- Seals a pump housing to the inside of a washer tub's wall, so that splashed cleaner can't reach the wiring.
- Datum: middle of the wall's window, 68 x 40 mm; x forward, y up.
- The housing's flat back covers x ±64, y -181 to 37.
- Four M4 studs pull the two together at (±44, 19) and (±44, -40). Each has a steel ring, 8 mm outside, that holds the faces 2 mm apart.
- Also to be covered: wall holes of 7.1 mm at (±58, 0) and 4 mm at (58, -17).
- The window must stay open for cables.
- Both faces are powder-coated sheet and not perfectly flat. Oily, water-based cleaner.
- 10,000 a year.

Thin sheet between four M4 studs can't press hard rubber flat; it would bow between them. Closed-cell nitrile sponge needs little force and stands oil. It is 3 mm thick and squeezed to the rings' 2 mm, a third of its thickness, which takes up unevenness in both faces.

The outline is 128 x 90 mm, as wide as the housing's flat, and runs from y -54 to 36. That covers the 7.1 mm holes with about 2.5 mm to spare at the outer edge, the tightest place. The opening is 70 x 60 mm and clears the window by 1 mm at the sides and top. It leaves bands 15 mm wide above and below and 29 mm at the sides.

Four 9 mm holes let the 8 mm rings through, so the steel takes the clamping load. Everything is flat and of one thickness, so a steel-rule die cuts it in one stroke.

CAD program (CadQuery, mm):

```python
"""Gasket. Drawn free, about its own middle, which lies 9 mm below the window's. It seals the housing to the tub's wall, round the window and every hole there."""

import cadquery as cq

MOUNT_STUDS = [(x, y) for y in (19, -40) for x in (-44, 44)]
GASKET, GASKET_OPENING, GASKET_Y, GASKET_HOLE = (128, 90, 19), (70, 60, 6), -9, 9
GASKET_T = 3
GASKET_HOLES = [(x, y - GASKET_Y) for x, y in MOUNT_STUDS]


def rounded_plate(width, height, radius):
    """A plate of the gasket's thickness with rounded corners."""
    return cq.Workplane("XY").rect(width, height).extrude(GASKET_T).edges("|Z").fillet(radius)


gasket = (
    rounded_plate(*GASKET)
    .cut(rounded_plate(*GASKET_OPENING))
    .faces(">Z")
    .workplane(origin=(0, 0, GASKET_T))
    .pushPoints(GASKET_HOLES)
    .hole(GASKET_HOLE)
)

result = gasket
```
